- Job: holds a foam monitor's pan swivel inside a lifted steel module.
- Datum: the vertical pan axis, at the deck's top.
- The swivel hangs below. Its pilot is 151.9 mm across, and six M8 bolts lie on a 168 mm circle, the first straight to the side.
- Walls to join: a front plate, rear face 280.5 mm ahead; side plates 537.3 mm to the left and right.
- Two 9.5 mm gussets stand underneath, 100 to 109.5 mm either side, from the front plate to 20 mm behind the axis.
- A water pipe of 114.3 mm rises 455 mm to the left and 161.9 mm behind. Its stay takes two M10 bolts, 80 mm behind the axis, at 405 and 505 mm left.
- Cables rise 155 mm behind the axis.
- Load: 3.6 kN in any direction, 722 mm above the deck.
- Wet; 30 a year.

The jet puts 3.6 kN × 0.722 m = 2.6 kN m into the swivel's seat. On six bolts round a 168 mm circle the most loaded one sees about 4 × 2600 / (6 × 0.168) = 10 kN. A flat plate carries this if its edges are held, so the deck spans the full 1074.6 mm between the side plates, butts against the front plate, and rests on the gussets beside the swivel.

I use 9.5 mm S355, laser-cut in one pass and welded in. The centre hole is 152.4 mm, about 0.2 mm clear of the pilot all round, with 9 mm bolt holes.

The rear edge lies 110 mm behind the axis, short of the cables. The water pipe would overlap it by 5 mm, so a shallow arc of 130.3 mm diameter is cut from the edge and leaves 8 mm round the pipe. The stay's two holes are tapped M10.

The part in CadQuery (millimetres):

```python
"""Monitor deck. The pan axis stands at x = 0, y = 265, and the deck's top lies at z = 9.53; the front is -y, the left +x."""

import cadquery as cq

T10 = 9.53
T13 = 12.7
DN50, DN80, DN90, DN100 = 60.325, 88.9, 101.6, 114.3  # pipe outside diameters
ELBOW_R = {DN50: 50.8, DN80: 76.2, DN90: 88.9, DN100: 101.6}  # ASME B16.9 short-radius elbows
TEE_C = {DN80: 85.7, DN90: 95.3, DN100: 104.8}
CLEAR = {3: 3.4, 4: 4.5, 5: 5.5, 6: 6.6, 8: 9, 10: 11, 12: 13.5, 16: 17.5, 20: 22}
HULL_X = 550
HULL_IN = HULL_X - T13
MODULE_Y = -25
MODULE_BACK = MODULE_Y + T10
CHAMBER_D = 152
CAP_PCD = 168
CAP_BOLTS = 6
UPPER_Y = 265
DECK_END = 375
FEED_X = 455
FEED_Y = UPPER_Y + TEE_C[DN80] + ELBOW_R[DN80]
STAY_SCREWS = [(FEED_X - 50, DECK_END - 30), (FEED_X + 50, DECK_END - 30)]


def swivel_seat(body, at):
    return (
        body.faces(">Z")
        .workplane(origin=(*at, T10))
        .hole(CHAMBER_D + 0.4)
        .polarArray(CAP_PCD / 2, 0 if at[1] == UPPER_Y else 30, 360, CAP_BOLTS)
        .hole(CLEAR[8])
    )


deck = (
    cq.Workplane("XY", origin=(0, MODULE_BACK, 0))
    .box(2 * HULL_IN, DECK_END - MODULE_BACK, T10, centered=(True, False, False))
    .edges("|Z")
    .edges(">Y")
    .fillet(15)
)
deck = swivel_seat(deck, (0, UPPER_Y))
deck = (
    deck.faces(">Z")
    .workplane(origin=(0, 0, T10))
    .pushPoints(STAY_SCREWS)
    .hole(10)
    .pushPoints([(FEED_X, FEED_Y)])
    .hole(DN100 + 16)
)

result = deck
```
